Pressing a button on the side of a prosthetic hand frees its thumb. This pin joins the button to the latch. The datum is the thumb blade's far face, on the pin's axis.

The blade has a 4 mm bore 6.5 mm deep from that face, then an 11 mm spring pocket. On the far face lies a pawl's tail, 2.5 mm thick, its edge 4.0 mm from the axis. At rest the pin must block that edge, which pushes sideways with up to 90 N. Pressed 3 mm, it must clear the tail, and it must slip back past the tail by itself when the pawl shuts.

The button is tapped M3 and 8.5 mm long; its inner end belongs 9.5 mm behind the datum. A spring pulls the pin home with 4.5 N. As the thumb swings away, the pin's end leaves through a slot 8.6 mm wide. We build 800 a year, worn against sweat.

The tail scrapes along the pin under load, so the pin is 420 stainless, hardened, with head and shank ground. It is turned in one piece.

The head is 7.96 mm across, which brings it up to the tail's edge and still passes the 8.6 mm slot. It is 2.4 mm thick and lies on the blade; between its chamfers it bears on 1.7 mm of the tail. After 3 mm of travel it stands 0.5 mm beyond it. Its inner edge has a 0.5 mm chamfer, which guides it back past the tail.

The 3.96 mm shank runs in the blade's bore. The 90 N acts only about 1.4 mm from the bore's mouth, so bending is slight: 126 N mm over 6.1 mm³ is 21 MPa.

The shank ends in a shoulder at 9.5 mm, which sets the button's place. The M3 thread is 6.5 mm long with its relief. A slot 1.5 mm wide in the head holds the pin while the button is screwed on.

The part in build123d (millimetres):

```python
"""Release pin. Its head lies on the blade and blocks the pawl's tail. Under a pinch of 95 N the tail would press on it with 90 N if the pawl had no friction; with friction it is about 60 N, and the button takes 30 N."""

import math
from build123d import *

RUN = 0.04  # off a shaft that turns in its bore
M3_RELIEF = (2.3, 1.3)
LATCH_TRAVEL = 3
MID_Y = -6
BLADE_T, BLADE_ROOT_T = 6, 9
BLADE_Y = MID_Y + BLADE_T / 2  # the thumb stands midway between the fingers
PIN_D = 4
LATCH_HEAD_D = 8
LATCH_HEAD_L = 2.4
LATCH_HEAD_CHAMFER = 0.5
LATCH_SLOT = (1.5, 0.9)
SPRING_POCKET_DEPTH = 2.5
SPRING_SEAT_Y = BLADE_Y - BLADE_ROOT_T + SPRING_POCKET_DEPTH
LATCH_SHOULDER_Y = SPRING_SEAT_Y - LATCH_TRAVEL
LATCH_THREAD_L = 6.5
ON_FLOOR = (Align.CENTER, Align.CENTER, Align.MIN)


def polar(radius, degrees, centre=(0, 0)):
    return (centre[0] + radius * math.cos(math.radians(degrees)), centre[1] + radius * math.sin(math.radians(degrees)))


def bearing_of(point, origin):
    return math.degrees(math.atan2(point[1] - origin[1], point[0] - origin[0]))


def chamfered(profile):
    """The points of a turned profile whose corners are (radius, z), or (radius, z, chamfer)."""
    points = []
    for before, corner, after in zip(profile[-1:] + profile, profile, profile[1:] + profile[:1]):
        points += [polar(corner[2], bearing_of(p, corner), corner) for p in (before, after)] if len(corner) > 2 and corner[2] else [corner[:2]]
    return points


def turned(profile):
    with BuildPart() as part:
        with BuildSketch(Plane.XZ):
            Polygon(*chamfered(profile), align=None)
        revolve(axis=Axis.Z)
    return part.part


def m3_end(shoulder, tip):
    """The corners of a threaded end with its relief."""
    return [(M3_RELIEF[0] / 2, shoulder), (M3_RELIEF[0] / 2, shoulder + M3_RELIEF[1]), (1.5, shoulder + M3_RELIEF[1]), (1.5, tip, 0.4), (0, tip)]


LATCH_SHANK_L = BLADE_Y - LATCH_SHOULDER_Y
RELEASE_PIN = [(0, -LATCH_HEAD_L), ((LATCH_HEAD_D - RUN) / 2, -LATCH_HEAD_L, 0.2), ((LATCH_HEAD_D - RUN) / 2, 0, LATCH_HEAD_CHAMFER), ((PIN_D - RUN) / 2, 0), ((PIN_D - RUN) / 2, LATCH_SHANK_L),
               *m3_end(LATCH_SHANK_L, LATCH_SHANK_L + LATCH_THREAD_L)]

with BuildPart() as part:
    add(turned(RELEASE_PIN))
    with Locations((0, 0, -LATCH_HEAD_L)):
        Box(LATCH_HEAD_D, *LATCH_SLOT, align=ON_FLOOR, mode=Mode.SUBTRACT)

result = part.part
```
